The control electronics of a charging robot find no free floor on its equipment deck, so they go above the power converter.

Datum: deck surface, at the middle of the shelf; x across, y to the rear.
- Converter below: 226 mm wide about x = 0, 85 high. It runs past both ends of the shelf, and its air flows along y.
- Upright M5 studs on the deck at x = ±130, y = ±108.
- A deck screw at (138, 82) must stay free, with 16 mm of room for its washer.
- A fan duct starts at y = 147. Nothing may stand higher than 115 mm before the electronics are on.
- Circuit board with M3 holes at x = 0 and ±75, y = −117 and −29. It needs air beneath.
- Mounting rail with M5 screws at x = ±90, y = 90.
- Load: 1 kg, jolts of 3 g. Dry, indoors of the covers.
- 200 a year.

A bridge over the converter uses the space and leaves both its ends open for air. I bend it from one 2 mm galvanised sheet: two legs, a top, and a 20 mm foot turned out along each side.

It is 236 mm wide, so each leg passes the converter with 3 mm to spare, and 100 high, which leaves 13 mm above the case. At 276 long it holds board and rail one behind the other, and ends 9 mm before the fan duct.

The feet have 5.5 mm holes over the deck's studs, so the loaded shelf drops on and is fixed from above. One foot is notched, open outward, round the deck screw, which can then be undone with the shelf in place.

Six 4.2 mm holes take pressed-in spacers that lift the board, and two 6.4 mm holes take pressed-in nuts for the rail. No one has to reach under the top.

CAD program (build123d, mm):

```python
"""Control shelf."""

import math
from functools import cache
from build123d import *

SHEET_T = 2
TUBE = 40
BASE_Z = 170
TIER_H = 123
TRAY_T = 3
LEDGE_SCREW_X = 255
LEDGE_SCREW_Y = ((-230, 120, 400), (-180, 30, 280))
LEDGE_NOTCH = 16
CLINCH = {4: (7.9, 2, 5.4), 5: (8.7, 2, 6.4), 6: (11, 4, 8.7)}
MASTER_SCREWS = (75, 88)
STANDOFF = (4.2, 8)
CONVERTER_AT = (117, 172)
FOOT = 20
FOOT_SCREW = 12
SHELF_Y, SHELF, MASTER_Y, DIN_Y, DIN_RAIL = 198, (236, 276, 100), 125, 288, (220, 35, 7.5)  # EN 60715 rail
CLEAR = {3: 3.4, 4: 4.5, 5: 5.5, 6: 6.6, 8: 9, 10: 11}
SIDES = (-1, 1)


def grid(across, along):
    """The four corners of a rectangle about the origin."""
    return [(i * across / 2, j * along / 2) for j in SIDES for i in SIDES]


POST_Z = BASE_Z + TUBE
FLOOR = POST_Z + SHEET_T
TRAY_Z = FLOOR + TIER_H
TIER = TRAY_Z + TRAY_T
DECK_Z = TIER + TIER_H
DECK = DECK_Z + TRAY_T
LEDGE_SCREWS = [[(s * LEDGE_SCREW_X, y) for s in SIDES for y in row] for row in LEDGE_SCREW_Y]
SHELF_PLACE = Pos(CONVERTER_AT[0], SHELF_Y, DECK)
SHELF_HOLES = grid(SHELF[0] + 2 * FOOT_SCREW, SHELF[1] - 3 * FOOT)
MASTER_HOLES = [(k * MASTER_SCREWS[0], s * MASTER_SCREWS[1] / 2) for k in (-1, 0, 1) for s in SIDES]
DIN_HOLES = [(s * (DIN_RAIL[0] / 2 - FOOT), 0) for s in SIDES]


def folded(line, t, r=None):
    """The section of sheet t thick along this middle line, bent at the inner radius r."""
    r, points = r or t, [Vector(*p) for p in line]
    ways = [(b - a).normalized() for a, b in zip(points, points[1:])]
    lefts = [Vector(-w.Y, w.X) for w in (ways[0], *ways, ways[-1])]
    shifts = [(a + b) * (t / 2 / (1 + a.dot(b))) for a, b in zip(lefts, lefts[1:])]
    with BuildSketch() as section:
        Polygon(*[p - s for p, s in zip(points, shifts)], *[p + s for p, s in zip(points, shifts)][::-1], align=None)
        for point, shift, before, after in zip(points[1:], shifts[1:], ways, ways[1:]):
            inward = shift * math.copysign(1, before.cross(after).Z)
            fillet(section.vertices().sort_by_distance(point + inward)[0], r)
            fillet(section.vertices().sort_by_distance(point - inward)[0], r + t)
    return section.sketch


def hat(width, height, t):
    """A bridge of these outer sizes, with a foot turned out at each side."""
    x, toe, top = (width - t) / 2, width / 2 + FOOT, height - t / 2
    return folded([(-toe, t / 2), (-x, t / 2), (-x, top), (x, top), (x, t / 2), (toe, t / 2)], t)


def foot_notches(place):
    """The room round the deck's own screws, open outward, seen from a piece on the deck."""
    with BuildPart() as room:
        with BuildSketch():
            with Locations(*[(x + math.copysign(FOOT / 2, x) - place.position.X, y - place.position.Y) for x, y in LEDGE_SCREWS[1]]):
                SlotCenterToCenter(FOOT, LEDGE_NOTCH)
        extrude(amount=SHEET_T)
    return room.part


@cache
def make_control_shelf():
    with BuildPart() as shelf:
        extrude(Plane.XZ * hat(SHELF[0], SHELF[2], SHEET_T), amount=SHELF[1] / 2, both=True)
        with Locations(*SHELF_HOLES):
            Hole(CLEAR[5] / 2)
        add(foot_notches(SHELF_PLACE), mode=Mode.SUBTRACT)
        with Locations(*[(x, y + MASTER_Y - SHELF_Y) for x, y in MASTER_HOLES]):
            Hole(STANDOFF[0] / 2)
        with Locations(*[(x, DIN_Y - SHELF_Y) for x, _ in DIN_HOLES]):
            Hole(CLINCH[5][2] / 2)
    return shelf.part


result = make_control_shelf()
```
